We need the sliding boom that carries the jetting head of a wall-stripping robot. Datum: wall end, middle of the section.

- Guides: two grooved rollers above and two below, 350 mm apart. Groove floors are 8 mm wide, flanks 45°, upper and lower floors 90 mm apart. Stroke 600 mm.
- Head plate on the front: M8 screws at 27 and 145 mm, 35 mm above and below the middle.
- Back: a 17 x 17 mm rack, 650 mm long, with M5 screws from 695 to 1,295 mm at 120 mm pitch, 20 mm above the middle. End stops take M8 screws at 295 and 1,365 mm, ±35 mm.
- End caps: four M8 each, at ±35 by ±31 mm.

Worst bending is 600 N m at the front roller. Expect wet grit. The frame is earthed through its screws, so their threads must be bare metal. We build 40 a year; four other beams, 5.7 m per robot, can use the same stock.

The rollers need straight, V-edged tracks along the whole length, and five beams per robot use 286 m of stock a year. That pays for an extrusion die, in 6063-T6.

The section is 90 x 80 mm: a box with 6 mm walls and an 18 mm rail at each corner. Each rail has an 8 mm crest and 45° flanks to match the grooves, and enough solid metal for M8 threads 14.5 mm deep. Between the rails the faces lie 8 mm back, so the rack tucks in under the upper rail.

The section modulus is about 50 cm³, so 600 N m gives 12 MPa. Stiffness and thread depth set the section, not strength.

I saw it to 1,420 mm, which leaves room for the last stop's screws and the cap's. The cap holes are threaded 16 mm deep, and the cap's screws reach in 14 mm. With the drill's point these holes end 20 mm in, which at the wall end leaves 3 mm of metal before the head plate's first screw holes; with 22 mm of thread, the two front ones would run 3 mm into them. A 22 mm coupling hole goes through both wide faces 50 mm from each end. Hard anodising, 30 µm, protects the tracks from grit. It also insulates, so all threaded holes are plugged for it and stay bare for the earth.

The part in CadQuery (millimetres):

```python
"""Boom. It stands on its wall end: z runs along it from there, x points up and y to the front."""

import math
import cadquery as cq

PITCH = {3: 0.5, 4: 0.7, 5: 0.8, 6: 1, 8: 1.25, 10: 1.5, 12: 1.75, 16: 2}
CORE = {3: 2.5, 4: 3.3, 5: 4.2, 6: 5, 8: 6.8, 10: 8.5, 12: 10.2, 16: 14}
POINT = 0.3  # a drill's point, in diameters
EDGE_BREAK = 0.3  # on cut edges that a hand meets, where the piece is too long for the tumbler
BEAM_W, BEAM_D = 90, 80
RAIL, RECESS, VEE = 18, 8, 5
WEB, VOID_CORNER = 6, 4
RAIL_U, RAIL_V = 35, BEAM_D / 2 - RAIL / 2  # screw lines on the wide and on the narrow faces
RAIL_TAP, CAP_TAP = 14.5, 16  # deeper cap holes would run into the head plate's first screw holes
EYE_D, EYE_IN = 22, 50  # the coupling hole near each beam end
WEB_U, WEB_V = BEAM_W / 2 - RECESS, BEAM_D / 2 - RECESS
STOP_SCREW = 50
BUFFER_H = 20
PLATE_L = 530
PLATE_X = 150
BOOM_L, BOOM_TAIL, BOOM_OUT, BOOM_IN = 1420, 660, 220, 380
BOOM_X = BOOM_TAIL - BOOM_L
FEED_M = 1.5
FEED_RACK_TEETH = 138
FEED_RACK_X = -90
FEED_RACK_L = FEED_RACK_TEETH * math.pi * FEED_M
FEED_RACK_Z = BEAM_W / 2 - RAIL  # it hangs under the upper rail with its teeth down, so that grit falls out
FEED_RACK_SCREWS = [(FEED_RACK_L / 2 + k * 120, 7) for k in (-2.5, -1.5, -0.5, 0.5, 1.5, 2.5)]
PIVOT_X = -805
QUADRANT_SCREWS = (72, 190)

# Screw places along the boom, from its wall end
STOP_SEATS = [(x, z - BOOM_X)
              for z in (PLATE_X + PLATE_L / 2 + BOOM_OUT + BUFFER_H - STOP_SCREW,
                        PLATE_X - PLATE_L / 2 - BOOM_IN - BUFFER_H + STOP_SCREW)
              for x in (-RAIL_U, RAIL_U)]
FEED_RACK_SEATS = [(FEED_RACK_Z - z, FEED_RACK_X + x - BOOM_X) for x, z in FEED_RACK_SCREWS]
QUADRANT_SEATS = [(PIVOT_X + z - BOOM_X, x) for z in QUADRANT_SCREWS for x in (-RAIL_U, RAIL_U)]


def on(body, plane, origin):
    """A workplane on one of the body's faces."""
    return body.copyWorkplane(cq.Workplane(plane, origin=origin))


def tap(places, size, depth):
    """Blind tapped holes."""
    core = CORE[size]
    bottom = depth + 1.6 * PITCH[size]
    tool = (
        cq.Workplane("XZ")
        .polyline([(0, 0), (size / 2, 0), (size / 2, -depth), (core / 2, -depth),
                   (core / 2, -bottom), (0, -bottom - POINT * core)])
        .close()
        .revolve(360, (0, 0, 0), (0, 1, 0))
        .val()
    )
    return places.cutEach(lambda loc: tool.moved(loc), True)


def open_holes(places, d):
    """Holes through a beam's web that stay open to the hand."""
    return places.cskHole(d, d + 2 * EDGE_BREAK, 90, depth=WEB)


def all_round(quarter):
    half = quarter + [(-u, v) for u, v in quarter[::-1]]
    return half + [(-u, -v) for u, v in half]


BEAM_OUTLINE = all_round([(WEB_U, BEAM_D / 2 - RAIL), (BEAM_W / 2 - VEE, BEAM_D / 2 - RAIL), (BEAM_W / 2, BEAM_D / 2 - RAIL + VEE), (BEAM_W / 2, BEAM_D / 2 - VEE),
                          (BEAM_W / 2 - VEE, BEAM_D / 2), (BEAM_W / 2 - RAIL, BEAM_D / 2), (BEAM_W / 2 - RAIL, WEB_V)])
BEAM_VOID = all_round([(WEB_U - WEB, WEB_V - WEB - VOID_CORNER), (WEB_U - WEB - VOID_CORNER, WEB_V - WEB)])

# A sawn length of the section, with coupling holes through its wide faces
beam = (
    cq.Workplane("XY")
    .polyline(BEAM_OUTLINE).close()
    .polyline(BEAM_VOID).close()
    .extrude(BOOM_L)
)
eyes = (EYE_IN, BOOM_L - EYE_IN)
beam = open_holes(on(beam, "ZX", (0, WEB_V, 0)).pushPoints([(z, 0) for z in eyes]), EYE_D)
beam = open_holes(on(beam, "XZ", (0, -WEB_V, 0)).pushPoints([(0, z) for z in eyes]), EYE_D)

# End caps
beam = tap(on(beam, "YX", (0, 0, 0)).rarray(2 * RAIL_V, 2 * RAIL_U, 2, 2), 8, CAP_TAP)
beam = tap(on(beam, "XY", (0, 0, BOOM_L)).rarray(2 * RAIL_U, 2 * RAIL_V, 2, 2), 8, CAP_TAP)

# Quadrant in front, stops and feed rack behind
beam = tap(on(beam, "ZX", (0, BEAM_D / 2, 0)).pushPoints(QUADRANT_SEATS), 8, RAIL_TAP)
beam = tap(on(beam, "XZ", (0, -BEAM_D / 2, 0)).pushPoints(STOP_SEATS), 8, RAIL_TAP)
beam = on(beam, "XZ", (0, -WEB_V, 0)).pushPoints(FEED_RACK_SEATS).hole(5, WEB)

result = beam
```
